Users tighten a garden hose on a pressure washer by hand, often with wet gloves, by turning a brass swivel nut that needs a comfortable outside. The nut's knurled part is 30.1 mm across and 18 mm long, measured back from its mouth, where the hose enters and must stay free. A valve cap 22.5 mm across, whose axis runs parallel 30.6 mm away, ends just behind the knurl and is drawn out forward past it for service, with the nut free to turn. The piece sees sun, water and detergent; 20,000 a year.

Wet hands need lobes, and a brass nut of that shape would be heavy and dear. I mould polypropylene round the nut, so it grips the knurl without glue and stands up to detergent. Plain polypropylene turns brittle in the sun and would crack round the nut, so the grade must be a black one, stabilised with carbon black for outdoor use.

It covers the knurl for 17.8 mm and stops 0.2 mm short of the mouth. Outside it is 40 mm across, tapering slightly toward the mouth for the mould, with a 1 mm round on that edge. Six hollows of about 12.5 mm radius give the fingers a hold. They leave about 2.4 mm of plastic at their deepest and 5 mm at the lobes.

The hollows also solve the service problem. A lobe reaches 20 mm from the axis and would catch the cap, which needs everything beyond 19.3 mm. A hollow comes in to 17.5 mm, so the user turns one toward the cap and draws it past.

The model, in CadQuery:

```python
"""Grip."""

import cadquery as cq

KNURL_D = 30.1
GRIP_L = 18

grip = (
    cq.Workplane("XZ")
    .polyline([(KNURL_D / 2, -GRIP_L), (20, -GRIP_L), (19.6, -0.2), (KNURL_D / 2, -0.2)])
    .close()
    .revolve(360, (0, 0, 0), (0, 1, 0))
    .faces(">Z")
    .edges(cq.selectors.RadiusNthSelector(-1))
    .fillet(1)
)

flute = cq.Solid.makeCone(12.3, 12.7, 20)
flutes = (
    cq.Workplane("XY", origin=(0, 0, -9 - 20 / 2))
    .polarArray(30, 30, 360, 6)
    .eachpoint(lambda loc: flute.moved(loc), useLocalCoordinates=True)
)

result = grip.cut(flutes)
```
